Pressing this button sends a robot vacuum back to its charger. It sits in the robot's glass top and passes the finger's push to a small switch on a board below. All depths are from the glass's upper face, on the button's axis: the glass reaches down to 2.9 mm and has a hole of 22.4 mm; the plastic deck under it lies from 3 to 5.5 mm, with a hole of 25.4 mm; the switch's tip is at 12.4 mm. The switch needs 1.6 N and moves 0.25 mm, but a thumb may push with 30 N, also at the edge. The button goes in from above before the glass is bonded on, must not fall out when the robot is turned over, and must never hold the switch down at rest.

Since the deck's hole is wider than the glass's, the glass itself can keep the button in. I give a 20 mm cap a brim of 25 mm, which passes the deck but not the glass. No clip or screw is needed.

- The cap's face is flush with the glass, with 1.2 mm of gap all round.
- The brim's top lies 0.4 mm under the glass, so tolerances can't press the switch.
- The brim has a hanging rim, 3.2 mm high in all, which runs in the deck's hole with 0.2 mm of play and guides the button. Pushed at one edge, the cap tips until the far side of the brim meets the glass, and then works the switch.
- A central stem, 2.6 mm thick at its foot, stands on the switch. Pushed with 30 N at the edge, it carries up to 30 × 22.5/12.5 = 54 N, or 10 MPa if the load is central. The tipped stem may stand on the edge of its foot, 1.3 mm off its axis. Then it carries 30 × 22.5/13.8 = 49 N, and with a section modulus of 1.73 mm³ the stress is 9 + 49 × 1.3/1.73 = 46 MPa. Polycarbonate yields at about 60 MPa, so the stem holds.
- The switch takes the same push, since nothing else stops the cap. Many small tactile switches are rated for only about 30 N, so up to 54 N could break one. A stop for the cap would have to act within the switch's 0.25 mm of travel, which is less than the 0.4 mm that I leave for tolerances. So I ask the board's designer for a switch rated for at least 54 N, with the same height, force and travel.

Polycarbonate suits thin walls that are pressed often: the face is 1.8 mm thick. It is injection moulded and parted under the brim, where the gate is hidden.

CAD program (CadQuery, mm):

```python
"""Dock button, about the z axis. Heights are from the floor; the glass's upper face is at z = 80 (TOP)."""

from math import radians, tan
import cadquery as cq

DRAFT = 0.7
TOP = 80
GLASS_T = 3
DECK = TOP - GLASS_T
BUTTONS = {"Power": (-118, 26), "Dock": (-87, 20)}  # y, diameter
BUTTON_FLANGE, BUTTON_BRIM = (DECK - 3.5, DECK - 0.3), 2.5  # clear of the glass, so that no tolerance holds a switch down
BOARD_T = 1.6
MAIN_Z = 61
TACT_H = 5  # of a switch rated for at least 54 N, since it alone stops the cap

d = BUTTONS["Dock"][1]

foot, (low, high), r = MAIN_Z + BOARD_T + TACT_H, BUTTON_FLANGE, d / 2
brim = [(r + BUTTON_BRIM - 0.04, high), (r + BUTTON_BRIM, low), (r + BUTTON_BRIM - 1.3, low), (r + BUTTON_BRIM - 1.35, high - 1.4)]
post = [(2.6 / 2 + (TOP - 1.8 - foot) * tan(radians(DRAFT)), TOP - 1.8), (2.6 / 2, foot), (0, foot)]
cap = (
    cq.Workplane("XZ")
    .polyline([(0, TOP), (r - 0.6, TOP), (r - 0.08, TOP - 0.5), (r, high), *brim, (r - 1.4, high - 1.4), (r - 1.5, TOP - 1.8), *post])
    .close()
    .revolve(360, (0, 0, 0), (0, 1, 0))
)

result = cap
```
